- Purpose: wall off a servo motor's front winding head from the metal housing around it and the brake turning in front of it.
- Datum: the insulated end face of the stator, looking forward.
- End turns: 97 mm across outside, reaching 22.5 forward. The insulating films between their phases stand out to 97.6.
- Brake hub: 74 across, its face at 29.
- Housing: bored 102, with a lead groove 5 wide to radius 54.4 at each corner. The one at 225° is free here.
- Rotor: 58.8 across, inserted through the part.
- The part also carries a small electrical socket on its front, with a foot of 7 x 11 mm centred at radius 45 and 45°. Two leads reach it from outside, and a plug on the brake enters it blind.
- About 115 °C in service, and varnish baked on before that; 600 V link.
- 6,000 a year.

A thin insulating cup with a socket holder is a job for injection moulding. PPS with 40 % glass stands the varnish bake and the hot winding without softening.

The cup's wall and floor are 1.4 mm. At the mouth the cup is 101.2 outside, which clears the 102 housing, and inside it leaves about half a millimetre around the end turns and 0.2 around the films between them. With 0.5° of draft it leaves the mould without losing that room. It is 24.9 long: 1 mm in front of the end turns, then the floor, then 4.1 mm to the brake hub. A 61.5 bore lets the rotor through.

A rib 4.6 wide enters the housing's groove at 225° and fixes the angle, which the blind plug depends on. At 45° a low wall, 3 high, frames the socket's foot, with a 5 mm gap on the outer side for the leads. A frame 7 x 11 inside, the foot's own size, would leave no play, and moulding tolerance alone could keep the foot out. So it is 7.2 x 11.2 at the floor, 0.1 clear on each side, and its walls have 0.5° of draft. The cap is bonded to the stator's end.

The part in build123d (millimetres):

```python
"""Winding cap. Walls the front end turns off from the brake and the housing."""

import math
from functools import cache
from build123d import *

CORE_DRAFT = 2.5
STACK_Z = 96
NIB_R = 1
NIB_ANGLE = 225
COPPER_R = 32
INSULATOR_T = 1
OUTER_TIER, INNER_TIER = (44.3, 48.5), (COPPER_R, 40.5)  # radii of the end turns
PHASES = {"U": (45, OUTER_TIER, 1.5, 9.5), "V": (25, OUTER_TIER, 10.5, 18.5), "W": (5, INNER_TIER, 19, 23.5)}  # first slot's angle, radii, heights over the pack
END_CAP_D, END_CAP_BORE, END_CAP_WALL, END_CAP_ROOM, END_CAP_DRAFT = 101.2, 61.5, 1.4, 1, 0.5  # over the front end turns and their lacing
END_CAP_KEY, HOLDER_H = (4.6, 2.4), 3  # its rib in the housing's groove, and the height of the pocket for the brake's socket
PASSAGE_W = 5
LEAD_ANGLE = 45
END_CAP_Z = STACK_Z - PHASES["W"][3] - END_CAP_ROOM - END_CAP_WALL  # 4.1 behind the brake's hub
BRAKE_PLUG_R = 45
BRAKE_SOCKET = (7, 11, 7)
HOLDER_PLAY = 0.2  # of the socket's foot in its pocket, at the floor


def lean(depth, angle=CORE_DRAFT):
    return depth * math.tan(math.radians(angle))


def section(points):
    """Half section (r, z) to revolve; the corners marked by a third number are rounded."""
    with BuildSketch(Plane.XZ) as sketch:
        Polygon(*[p[:2] for p in points], align=None)
        for r, z, size in (p for p in points if len(p) == 3):
            fillet(sketch.vertices().sort_by_distance((r, z, 0))[0], size)
    return sketch.sketch


def circles(places, d, z):
    with BuildSketch(Plane.XY.offset(z)) as sketch:
        with Locations(*places):
            Circle(d / 2)
    return sketch.sketch


END_CAP_L = STACK_Z - INSULATOR_T - END_CAP_Z


@cache
def end_cap_moulding():
    """The outer body, the bore and the room for the end turns; origin on the floor's outside, the mouth toward +z."""
    mouth, slant = END_CAP_D / 2, lean(END_CAP_L, END_CAP_DRAFT)
    with BuildPart() as body:
        revolve(section([(0, 0), (mouth - slant, 0, 0.5), (mouth, END_CAP_L), (0, END_CAP_L)]), Axis.Z)
        with BuildSketch(Plane.XY.offset(END_CAP_L)):  # rib
            with PolarLocations(mouth, 1, start_angle=NIB_ANGLE):
                RectangleRounded(2 * END_CAP_KEY[1], END_CAP_KEY[0], NIB_R)
        extrude(amount=-HOLDER_H)
        holder = Plane.XY.rotated((0, 0, LEAD_ANGLE))
        with BuildSketch(holder):  # frame for the socket's foot
            with Locations((BRAKE_PLUG_R, 0)):
                RectangleRounded(BRAKE_SOCKET[0] + 2.4, BRAKE_SOCKET[1] + 2.4, 1.5)
        extrude(amount=-HOLDER_H, taper=END_CAP_DRAFT)
        pocket, gap = (BRAKE_SOCKET[0] + HOLDER_PLAY, BRAKE_SOCKET[1] + HOLDER_PLAY), (BRAKE_SOCKET[0], PASSAGE_W)
        for size, align in ((pocket, Align.CENTER), (gap, Align.MIN)):  # the gap lets the leads in; both widen away from the floor
            with BuildSketch(holder):
                with Locations((BRAKE_PLUG_R, 0)):
                    Rectangle(*size, align=(align, Align.CENTER))
            extrude(amount=-HOLDER_H, taper=-END_CAP_DRAFT, mode=Mode.SUBTRACT)
    with BuildPart() as bore:
        extrude(circles([(0, 0)], END_CAP_BORE, 0), END_CAP_WALL)
    with BuildPart() as room:
        inside = mouth - END_CAP_WALL
        revolve(section([(0, END_CAP_WALL), (inside - slant, END_CAP_WALL, 0.7), (inside, END_CAP_L), (0, END_CAP_L)]), Axis.Z)
    return body.part, bore.part, room.part


body, bore, room = end_cap_moulding()
with BuildPart() as cap:
    add(body)
    add([bore, room], mode=Mode.SUBTRACT)

result = cap.part
```
